Dust and hair must be kept off the magnet and sensor board behind a robot vacuum's wheel motor. Datum: motor's front face, on its axis; z toward the front; mm.

- Can 27.7 diameter to z -30, then 26.7 to z -33.
- Two vents on opposite sides, 8 wide, z -27.6 to -25.2. They must stay mostly open.
- Board: 25.6 diameter, z -36.7 to -35.5. Its tongue, 14.6 wide, sticks out to 20 from the axis, at right angles to the vents. A plug is pushed onto it toward the rear, and the tongue needs backing.
- Spinning magnet: 13 diameter, rear face z -41.6.
- Surrounding cover: floor at z -44.8, radius 16.
- It goes on and comes off by hand, without screws. 600,000 a year.

Between the magnet at z -41.6 and the cover at z -44.8 there are 3.2 mm. A 1.2 mm end wall fits there with 1 mm free on each side.

The cap is a cup that slides over the can and bottoms on the step at z -30, so its depth is set by the motor. Its skirt stops at z -28, short of the vents. Only two hooks, 2.6 mm wide, run on across them, and about two thirds of each vent stays open. Each hook's bead catches a vent's edge at 45 degrees, steep enough to hold and shallow enough to pull off by hand.

That calls for a plastic that bends often without cracking, hence polypropylene, injection moulded. The same slope lets the beads strip off the core once the cavity has opened. A notch lets the board's tongue out, and its floor lies 0.1 mm behind the tongue, so a finger held behind the cap takes most of the plug's push off the soldered tabs.

CAD program (FreeCAD, mm):

```python
"""Encoder cap."""

import math
import FreeCAD as App
import Part
from FreeCAD import Vector

MOTOR_Z = -8.5
CAN_D = 27.7
CAN_L = 33
END_CAP_L = 3
REAR_BOSS_H = 2.5
VENT_Z = -26.4
VENT_H = 2.4
BOARD_T = 1.2
TONGUE_W = 14.6
BOARD_Z = MOTOR_Z - CAN_L - REAR_BOSS_H
CAP_RIM_Z, CAP_END_Z, CAP_T = -28, -43.8, 1.2
HOOK_Z, HOOK_W, HOOK_BEAD = -25.3, 2.6, 0.5


def rectangle(xs, ys, z, inset=0):
    x0, x1 = min(xs) + inset, max(xs) - inset
    y0, y1 = min(ys) + inset, max(ys) - inset
    return Part.makePolygon([Vector(x0, y0, z), Vector(x1, y0, z), Vector(x1, y1, z), Vector(x0, y1, z), Vector(x0, y0, z)])


def around(middle, size):
    return middle - size / 2, middle + size / 2


def pad(xs, ys, z0, z1, draft):
    """Extends a rectangle from z0 up or down to z1, narrowing by the draft."""
    inset = abs(z1 - z0) * math.tan(math.radians(draft))
    return Part.makeLoft([rectangle(xs, ys, z0), rectangle(xs, ys, z1, inset)], True, True)


def turned(profile):
    """Revolves a profile of (radius, z) about z."""
    points = [Vector(r, 0, z) for r, z in profile]
    face = Part.Face(Part.makePolygon(points + points[:1]))
    return face.revolve(Vector(0, 0, 0), Vector(0, 0, 1), 360)


def cap_notch():
    """The way out for the board's tongue; its floor backs the tongue against the plug's push."""
    return pad((8, 20), around(0, TONGUE_W + 3), HOOK_Z, BOARD_Z - MOTOR_Z - BOARD_T - 0.1, 3)


def cap_reliefs():
    """Beside its two hooks the skirt ends short of the motor's vents."""
    return [pad((way * HOOK_W / 2, way * 19), around(0, 38), HOOK_Z, CAP_RIM_Z, 3) for way in (-1, 1)]


def make_encoder_cap():
    skirt, shoulder = CAN_D / 2 + 0.05, END_CAP_L - CAN_L
    catch = VENT_Z - VENT_H / 2
    cap = turned([(0, CAP_END_Z), (skirt - 0.3, CAP_END_Z), (skirt + 0.6, CAP_END_Z + 0.9), (skirt + CAP_T + 0.1, HOOK_Z), (skirt + 0.1, HOOK_Z),
                  (skirt, shoulder), (skirt - 0.45, shoulder), (skirt - 0.65, CAP_END_Z + CAP_T), (0, CAP_END_Z + CAP_T)])
    # each hook's bead catches on a vent's edge at 45 degrees, so the cap pulls off by hand
    bead = turned([(skirt + 0.3, catch - 0.3), (skirt + 0.3, HOOK_Z), (skirt - HOOK_BEAD, catch + HOOK_BEAD + 0.3),
                   (skirt - HOOK_BEAD, catch + HOOK_BEAD)])
    bead_w = HOOK_W + 1
    bead = bead.common(Part.makeBox(bead_w, 40, -CAP_END_Z, Vector(-bead_w / 2, -20, CAP_END_Z)))
    cap = cap.fuse(bead).removeSplitter()
    for cutout in (*cap_reliefs(), cap_notch()):
        cap = cap.cut(cutout)
    return cap.removeSplitter()


result = make_encoder_cap()
Part.show(result)
```
